Behind the door of a 400 V cabinet, a hinged instrument panel covers the switchgear. This post stands at the panel's free edge. It stops and latches the panel, and closes the gap to the side wall.

Positions are from the middle of the cabinet's front frame: x right, y back.

- Panel: 202 mm high, right edge at x = 295, front face at y = 45, rear edge at y = 65 when shut.
- Side wall: inner face at x = 348.5, stainless 304.
- The latch's cam turns in at the panel's mid-height, with its front face at y = 66.5. It reaches x = 293 and bears 5 mm wide.
- A limit switch cuts out the capacitors once the panel is 2 mm forward of shut.
- No 12 mm finger may pass beside the panel.
- Keep clear: switch and shelf up to x = 280.5; on the wall, the shelf's foot from y = 72.5.
- The panel weighs about 3 kg; 1 g in transit puts 15 N on the latch.
- 200 a year.

The limit switch trips only 2 mm from the shut position, so the panel needs a definite stop. A lip with its front at y = 65 meets the panel's rear edge. It is 1.5 mm thick, so its back lies at y = 66.5, just where the cam's face turns in. Panel, lip and cam close up without spacers.

The lip runs from x = 297 to 283. That gives the cam 10 mm of hold and stays 2.5 mm clear of the switch's shelf. With 15 N at its very edge, 14 mm from the step, even a 5 mm width of lip sees only 15 × 14 / (5 × 1.5² / 6) = 112 MPa.

From the lip the sheet steps forward to y = 45 and runs flush with the panel to the wall. Only 2 mm stays open beside the panel, far too little for a finger. A foot 25 mm deep lies on the side wall for spot welds and ends 2.5 mm short of the shelf's foot.

All this is one strip of 1.5 mm stainless 304, laser-cut and bent three times. It matches the wall for welding.

CAD program (build123d, mm):

```python
"""Latch post. The panel shuts on the front of its lip, and the cam turns in behind.

The origin is at the cabinet's x = 297, y = 45, at the panel's mid-height; x runs right, y back, z up.
"""

from build123d import *

SKIN = 1.5
BODY_W = 700
WALL_X = BODY_W / 2 - SKIN
PANEL_W, PANEL_H = 590, 202
PANEL_D = 20
PANEL_GAP = 2
POST_X = PANEL_W / 2 + PANEL_GAP
POST_FOOT, POST_LIP = 25, 14


def folded(plane, t, *corners):
    """Section of a folded sheet that lies to the left of the line through the corners; inside bend radius t."""
    near = [Vector(c) for c in corners]
    ways = [(b - a).normalized() for a, b in zip(near, near[1:])]
    lefts = [Vector(-w.Y, w.X) for w in ways]
    far = [p + (a + b) * (t / (1 + a.dot(b))) for p, a, b in zip(near, lefts[:1] + lefts, lefts + lefts[-1:])]
    with BuildSketch(plane) as section:
        Polygon(*near, *far[::-1], align=None)
        for k in range(1, len(near) - 1):
            outer, inner = (near[k], far[k]) if ways[k - 1].cross(ways[k]).Z > 0 else (far[k], near[k])
            fillet(section.vertices().sort_by_distance(outer)[0], 2 * t)
            fillet(section.vertices().sort_by_distance(inner)[0], t)
    return section.sketch


w = WALL_X - POST_X
with BuildPart() as post:
    extrude(folded(Plane.XY, SKIN, (-POST_LIP, PANEL_D), (0, PANEL_D), (0, 0), (w, 0), (w, POST_FOOT)), PANEL_H / 2, both=True)

result = post.part
```
